- Carries the rotor of a sealed stepper motor and drives a coupling; one a motor, 5,000 a year.
- Datum: the motor's mounting face; distances run rearward along the axis.
- Coupling: 8 mm bore, on a plain end reaching to -20.6 mm.
- Bearings: 8 mm bore, from 3 to 10 mm and from 77 to 84 mm. A spring pushes the rear one forward with 30 N.
- Rotor: stack of magnet rings and toothed steel sheets, 12.03 mm bore, from 14.5 to 74.5 mm. Tabs 2.98 mm wide reach in to 5.2 mm from the axis. The air gap round it is 0.08 mm.
- Rear housing: 8 mm hole from 85.7 to 90.7 mm.
- Encoder hub: carries the code disc; 6.35 mm bore, its floor at 100.7 mm. An M2.5 screw draws it on to a 0.5 mm shim on the shaft's end at 100.2 mm.
- Loads: 75 N across the tip, 15 N axial, 4.2 N m proof torque. The front end may get damp.

A magnetic shaft would short the magnet rings that it passes through, and plain steel would rust at the front. Stainless 303 avoids both and turns well.

With a gap of 0.08 mm, journals and rotor seat have to be true to each other, so they are ground between centres after turning. Reliefs 0.2 mm deep at the shoulders give the wheel room to run out. The journals are 8.006 mm, for a light press in the bearings, and the output end is 7.99 mm so that a coupling slides on.

The front relief is the weakest place, at 7.6 mm. There 4.2 N m gives 49 MPa in shear.

A 13.5 mm collar stops the rotor at 14.5 mm. The 12 mm seat has a keyway 3 mm wide and 1 mm deep, open at both ends, so one straight pass of the cutter makes it. The rear stub is 6.34 mm, and its centre hole is also tapped M2.5.

The part in FreeCAD (millimetres):

```python
"""Shaft."""

import math
import FreeCAD as App
import Part
from FreeCAD import Vector

FRONT_L = 12
BEARING_W = 7
FRONT_BEARING_Z = 3
SHEET = 0.5
STATOR_SHEETS = 130
BOARD_T = 1.6
CUP_SHEETS = 26
MAGNET_T = 3
SPACER_T = 2
SHAFT_D, SHAFT_OUT = 8, 20.6
SHAFT_CHAMFER = 0.4
CENTRE_D, CENTRE_PILOT_D, CENTRE_DEEP = 2.8, 1.5, 2.5
JOURNAL_D, NOSE_PLAY = 8.006, 0.01
ROTOR_SEAT_D, SHOULDER_D, COLLAR_D, COLLAR_L = 12, 11.6, 13.5, 2
KEYWAY_W, KEYWAY_AT = 3, 5
STUB_D, STUB_PLAY = 6.35, 0.01
STUB_CENTRE_D, STUB_TAPPED, STUB_DRILLED = 3.2, 5, 6.5  # a centre hole tapped M2.5
NECK_W, NECK_DEEP = 1, 0.2  # reliefs at the shoulders
BOSS_Z = 16.2
SMALL_SCREW_D = 2.5
SMALL_CORE = 2.05
DISC_LIFT = 1.9
HUB_BORE_L = 4
DISC_SHIM = (3, 6, 0.5)  # its thickness is picked to set the disc's lift
STACK_L = STATOR_SHEETS * SHEET
REAR_Z = FRONT_L + STACK_L
CUP_L = CUP_SHEETS * SHEET
ROTOR_L = 4 * CUP_L + 2 * MAGNET_T + SPACER_T
ROTOR_Z = FRONT_L + (STACK_L - ROTOR_L) / 2
ENCODER_Z = REAR_Z + BOSS_Z
DISC_Z = ENCODER_Z + BOARD_T + DISC_LIFT
STUB_Z = REAR_Z + BEARING_W + 0.5
SHAFT_END = DISC_Z + HUB_BORE_L - DISC_SHIM[2]


def section(corners):
    """A half section for a revolve about z, through corners (r, z)."""
    points = [Vector(r, 0, z) for r, z in corners]
    return Part.Face(Part.makePolygon(points + points[:1]))


def shaft_profile():
    """Corners (r, z) from the output end to the encoder's end."""
    nose, journal, seat, stub = (SHAFT_D - NOSE_PLAY) / 2, JOURNAL_D / 2, ROTOR_SEAT_D / 2, (STUB_D - STUB_PLAY) / 2
    shoulder, rotor_end = FRONT_BEARING_Z + BEARING_W, ROTOR_Z + ROTOR_L
    return [(nose - SHAFT_CHAMFER, -SHAFT_OUT), (nose, SHAFT_CHAMFER - SHAFT_OUT), (nose, FRONT_BEARING_Z - 1), (journal, FRONT_BEARING_Z - 0.5),
            (journal, shoulder - NECK_W), (journal - NECK_DEEP, shoulder - NECK_W), (journal - NECK_DEEP, shoulder),
            (SHOULDER_D / 2, shoulder), (SHOULDER_D / 2, ROTOR_Z - COLLAR_L), (COLLAR_D / 2, ROTOR_Z - COLLAR_L), (COLLAR_D / 2, ROTOR_Z),
            (seat - NECK_DEEP, ROTOR_Z), (seat - NECK_DEEP, ROTOR_Z + NECK_W), (seat, ROTOR_Z + NECK_W), (seat, rotor_end), (SHOULDER_D / 2, rotor_end + 1), (SHOULDER_D / 2, REAR_Z),
            (journal - NECK_DEEP, REAR_Z), (journal - NECK_DEEP, REAR_Z + NECK_W), (journal, REAR_Z + NECK_W), (journal, STUB_Z - SHAFT_CHAMFER), (journal - SHAFT_CHAMFER, STUB_Z),
            (stub, STUB_Z), (stub, SHAFT_END - SHAFT_CHAMFER), (stub - SHAFT_CHAMFER, SHAFT_END)]


# centre holes
slope = math.tan(math.radians(60 / 2))
pilot, screw, core = CENTRE_PILOT_D / 2, SMALL_SCREW_D / 2, SMALL_CORE / 2
front_hole = [(0, CENTRE_DEEP - SHAFT_OUT), (pilot, CENTRE_DEEP - SHAFT_OUT),
              (pilot, (CENTRE_D / 2 - pilot) / slope - SHAFT_OUT), (CENTRE_D / 2, -SHAFT_OUT)]
stub_hole = [(STUB_CENTRE_D / 2, SHAFT_END), (screw, SHAFT_END - (STUB_CENTRE_D / 2 - screw) / slope),
             (screw, SHAFT_END - STUB_TAPPED), (core, SHAFT_END - STUB_TAPPED),
             (core, SHAFT_END - STUB_DRILLED), (0, SHAFT_END - STUB_DRILLED)]

shaft = section(front_hole + shaft_profile() + stub_hole).revolve(Vector(0, 0, 0), Vector(0, 0, 1), 360)

# keyway, open at both ends
keyway = Part.makeBox(KEYWAY_W, KEYWAY_W, STUB_Z, Vector(KEYWAY_AT, -KEYWAY_W / 2, 0))
shaft = shaft.cut(keyway)

result = shaft
Part.show(result)
```
